A camera drone's four arms are clamped between two of these plates, the lower one turned half round about the vertical. Positions are in mm from the hub centre, x towards the plate's long end.

- Arm screws: M3, 2.87 to 2.98 over the thread, in arm holes of 3.00 to 3.01, at (±24, ±13) and (±29.5, ±22.5); heads 5.7 across.
- Standoffs with M3 threads stand on the long end at (37.5, ±16) and (82.5, ±13). The other plate's standoffs, 5 across flats, pass the short end at (-37.5, ±16).
- Rubber board mounts on a 30.5 square fit a 6 hole in a 2 thick panel. In the lower plate, 5.7 screw heads must pass at the same places.
- Battery straps, 20 wide, must pass through the hub.
- Motors at (-53.5, ±149) and (127, ±107) each lift 20 N. The plates' mid-planes are 8 apart.
- Screw play may let a motor, 134 from its screws, shift 4 at most.
- Outdoor use with crashes; light weight matters. 1,200 a year.

The rubber mounts fix the thickness at 2 mm. Two arms on one side bend the hub with 20 × (149 + 107) = 5.1 N m, which the plates carry as a pull and a push of about 640 N. The narrowest cut across the hub leaves about 38 × 2 mm, so the average is near 8 MPa. Carbon-epoxy sheet has ample margin for that and is light. It is routed, which needs no tooling at 1,200 a year.

Arm holes are reamed to 3 mm, because the screws locate the arms: the thinnest thread then lets a motor shift 3.3 mm. Standoff holes are plain 3.2 mm. Lobes of 5.7 mm radius carry the outer screw heads, and a V notch in the short end passes the other plate's standoffs by over 1.5 mm.

All arm and board holes repeat under a half turn, so one piece serves above and below. Paired windows in the long end save mass and leave a 6 mm rib between them. Inside corners are at least 1.2 mm radius for a 2 mm cutter.

The model, in build123d:

```python
"""Middle plate. Drawn as the upper plate, with its long end to the tail; turned half round it is the lower one."""

import math
from build123d import *

PLATE_T = 2
EDGE_BREAK = 0.25  # keeps straps and wires from chafing, and leads the screws in
SCREW_HOLE = 3.2
CLAMP_HOLE = 3  # reamed H7, 0.02 to 0.14 over the crests of an M3-6g thread: the arm screws are the arms' dowels
INNER_POST, OUTER_POST = (37.5, 16), (82.5, 13)
STACK = 30.5
GROMMET_SEAT = 6  # empty in the lower plate, where it passes the head of an M3 stack screw
INNER_SCREW = (24, 13)
CLAMP_PITCH, CLAMP_ANGLE = 11, 60
END_R = 4  # round the outer standoffs
SIDE_TAPER, TIP_ANGLE, TIP_R = 4, 20, 12
WAIST_Y, WAIST_R = 19.8, 120
SPINE = 3  # half the width of the middle rib
RAIL = 6  # from the plate's side to its windows
WINDOW_R = 1.8
SLOT_W = 2.5  # for 20 mm battery straps
LOBE_R, LOBE_BLEND, VEE_R = 5.7, 8, 5
HUB_HOLE = 10
HUB_SLOT_Y, HUB_SLOT_L = 10.5, 21
DIAMOND_X, DIAMOND_L, DIAMOND_W = 78.5, 9.5, 23
SHARP_R = 1.2


def polar(origin, length, angle):
    """The point at a length and an angle from another."""
    return (origin[0] + length * math.cos(math.radians(angle)), origin[1] + length * math.sin(math.radians(angle)))


def pairs(*points):
    """Each point with its mirror image across the body's centre line."""
    return [(x, side * y) for x, y in points for side in (1, -1)]


def fore(point):
    """The same place in the front half of the body."""
    return (-point[0], point[1])


OUTER_SCREW = polar(INNER_SCREW, CLAMP_PITCH, CLAMP_ANGLE)
CLAMP_SCREWS = pairs(fore(OUTER_SCREW), fore(INNER_SCREW), INNER_SCREW, OUTER_SCREW)
TAIL_POSTS = pairs(INNER_POST, OUTER_POST)
STACK_HOLES = pairs((-STACK / 2, STACK / 2), (STACK / 2, STACK / 2))
SIDE_START = polar(OUTER_POST, END_R, 90 - SIDE_TAPER)
TIP_START = polar(OUTER_POST, END_R, TIP_ANGLE)
TIP = (TIP_START[0] + TIP_START[1] * math.tan(math.radians(TIP_ANGLE)), 0)


def side(x, inset=0):
    """The point at x on the body's tapering side, or inset from it."""
    return (x, SIDE_START[1] + (SIDE_START[0] - abs(x)) * math.tan(math.radians(SIDE_TAPER)) - inset)


LONG_WINDOW = [(45.7, SPINE), (68, SPINE), side(71.7, RAIL), side(41.3, RAIL)]
TRIANGLE = [(25.5, SPINE), (39.5, SPINE), (32.8, 15.7)]


def corners_at(sketch, *points):
    """The sketch's corners that lie nearest to these points."""
    return [sketch.vertices().sort_by_distance((x, y, 0))[0] for x, y in points]


def window_pair(corners, sharp=()):
    """A window with rounded corners, and its mirror image. The sharp corners take a smaller radius."""
    with BuildSketch() as windows:
        Polygon(*corners, align=None)
        for corner in corners:
            fillet(corners_at(windows, corner), SHARP_R if corner in sharp else WINDOW_R)
        mirror(about=Plane.XZ)
    return windows.sketch


vee_start = polar(fore(OUTER_SCREW), LOBE_R, 270 - CLAMP_ANGLE)
vee = (vee_start[0] + vee_start[1] / math.tan(math.radians(CLAMP_ANGLE)), 0)
lobe_roots = [(x, OUTER_SCREW[1]) for x in (LOBE_R - OUTER_SCREW[0], OUTER_SCREW[0] - LOBE_R)] + [side(OUTER_SCREW[0] + LOBE_R)]
with BuildPart() as plate:
    with BuildSketch() as outline:
        with BuildLine():
            Line(TIP, TIP_START)
            RadiusArc(TIP_START, SIDE_START, -END_R)
            Polyline(SIDE_START, side(OUTER_SCREW[0]), OUTER_SCREW, (0, WAIST_Y), fore(OUTER_SCREW), vee_start, vee)
            mirror(about=Plane.XZ)
        make_face()
        with Locations(*pairs(OUTER_SCREW, fore(OUTER_SCREW))):
            Circle(LOBE_R)
        fillet(corners_at(outline, *pairs(*lobe_roots)), LOBE_BLEND)
        fillet(corners_at(outline, *pairs((0, WAIST_Y))), WAIST_R)
        fillet(corners_at(outline, TIP), TIP_R)
        fillet(corners_at(outline, vee), VEE_R)
    extrude(amount=PLATE_T)
    extrude(window_pair(LONG_WINDOW), amount=PLATE_T, dir=(0, 0, 1), mode=Mode.SUBTRACT)
    extrude(window_pair(TRIANGLE, sharp=TRIANGLE[:2]), amount=PLATE_T, dir=(0, 0, 1), mode=Mode.SUBTRACT)
    with BuildSketch() as openings:
        with Locations((DIAMOND_X, 0)):
            Polygon((DIAMOND_L / 2, 0), (0, DIAMOND_W / 2), (-DIAMOND_L / 2, 0), (0, -DIAMOND_W / 2), align=None)
        fillet(openings.vertices(), WINDOW_R)
        with Locations(*pairs((0, HUB_SLOT_Y))):
            SlotOverall(HUB_SLOT_L, SLOT_W)
        Circle(HUB_HOLE / 2)
    extrude(amount=PLATE_T, mode=Mode.SUBTRACT)
    with Locations(*CLAMP_SCREWS):
        Hole(CLAMP_HOLE / 2)
    with Locations(*TAIL_POSTS):
        Hole(SCREW_HOLE / 2)
    with Locations(*STACK_HOLES):
        Hole(GROMMET_SEAT / 2)
    chamfer(plate.faces().sort_by(Axis.Z)[-1].edges(), EDGE_BREAK)

result = plate.part
```
